One person lifts a 23 kg indexing head with one hand under this bar, so it carries 23 x 9.81 = 226 N, and more when the head is jerked off the table.

It bridges two cast posts on top of the head. Measured from the point midway between them, each post has a 1/4-20 hole 52 mm out, with 12 mm of thread. The flat tops reach from about 44 to 61 mm out and are 21 mm from front to back. Below the bar the hand has 33 mm down to the deck. Above the posts there is 10 mm before the head exceeds its permitted height.

Flood coolant wets it daily. We build 1,200 heads a year, with one bar each.

A straight bar is enough, because the posts already give the hand its height. I mill it from 6061-T6 and anodise it black against the coolant.

It is 120 mm long, so it ends just inside the outer faces of the posts, and 21 mm wide like their tops. For the thickness I take the whole weight at mid-span between the screws: 226 x 104 / 4 = 5,900 Nmm. On a 21 x 10 mm section, whose modulus falls from 350 to about 327 mm³ with its edges rounded and chamfered, that is 18 MPa. The alloy yields at well over ten times that, which covers a hard jerk.

The two 6.8 mm holes are counterbored 12 mm wide and 6.5 mm deep. A 1/4 in socket head, 6.35 mm high, then lies just below the surface, with 3.5 mm of metal under it. The top edges are chamfered 1 mm. Sharp lower edges would cut into the fingers that carry the 226 N, so I round them 3 mm. The bar still sits on the posts with a flat 15 mm wide. The upright corners have the same 3 mm, so that one rounding cutter can go right round the underside.

The model, in build123d:

```python
"""Carry bar."""

from build123d import *

CLEAR_1_4 = 6.8
BAR_SIZE = (120, 21, 10)
BAR_PITCH = 104
BAR_SINK = (12, 6.5)
BAR_CHAMFER = 1
BAR_ROUND = 3  # the fingers lift on the lower edges
ON_BASE = (Align.CENTER, Align.CENTER, Align.MIN)
BAR_HOLES = [(k * BAR_PITCH / 2, 0, BAR_SIZE[2]) for k in (-1, 1)]

with BuildPart() as bar:
    Box(*BAR_SIZE, align=ON_BASE)
    fillet(bar.edges().filter_by(Axis.Z) + bar.edges().group_by(Axis.Z)[0], BAR_ROUND)
    chamfer(bar.edges().group_by(Axis.Z)[-1], BAR_CHAMFER)
    with Locations(BAR_HOLES):
        CounterBoreHole(CLEAR_1_4 / 2, BAR_SINK[0] / 2, BAR_SINK[1])

result = bar.part
```
